A stabilised camera head turns about a fore-and-aft roll axis, and its pitch motor, mounted on one side only, leaves it about 1,800 g mm too heavy there. On the other side, the housing's wall is 25 mm from the axis and 2 mm thick, is flat over the middle 26 mm of its height, between edges rounded to 11 mm, and has in its middle a 24 mm hole through which the motor's screws are tightened during assembly. We want one part, 150 a year, that closes this hole against rain and brings the head into balance. Keep it compact, since whatever sticks out must be swung by a small motor.

The hole needs a lid and the head needs weight, so the lid is the weight. In steel, a disc 30 mm across and 10 mm thick with its spigot weighs 61 g, with its centre 29 mm from the roll axis: about 1,800 g mm. In aluminium the same disc would have to stick out by 25 mm.

It is turned from mild steel bar, the cheapest dense metal, and painted against rust, except on the spigot, where a coat would add to the interference. The spigot is 2 mm long, so it ends flush with the wall's inside and touches nothing in the head. It is 24.08 mm across and is pressed into the 24 mm hole once the motor's screws are tight; a 0.4 mm chamfer starts it straight. This takes 1 to 3 kN, which could bend the thin wall or crush the motor's bearings, so it is done before the cameras go in, with the wall resting on an anvil put in through the housing's open front. The disc overlaps the hole by 3 mm all round and seats on the wall's flat. Above and below the hole this is only 1 mm wide, and the disc's rim stands 0.2 mm clear of the rounded edge; it is the pressed spigot that keeps the rain out. Its outer edge has a 2 mm chamfer. If the finished head is heavy on the cap's side, the crown can be faced down a little and repainted; if it is heavy on the motor's side, a stick-on weight on the crown makes up the difference.

CAD program (CadQuery, mm):

```python
"""Camera cap. z = 0 lies on the outside of the housing's wall, 25 mm from the roll axis, and z points away from the head."""

import cadquery as cq

CAP_PRESS = 0.08
LEAD = 0.4  # lead-in chamfer
CAP_HOLE, HEAD_CAP_D, HEAD_CAP_H = 24, 30, 10  # solid steel: it balances the pitch motor about the roll axis

cap = cq.Workplane("XY").circle(HEAD_CAP_D / 2).extrude(HEAD_CAP_H).faces(">Z").edges().chamfer(2)
spigot = cq.Workplane("XY").circle((CAP_HOLE + CAP_PRESS) / 2).extrude(-2).faces("<Z").edges().chamfer(LEAD)

result = cap.union(spigot)
```
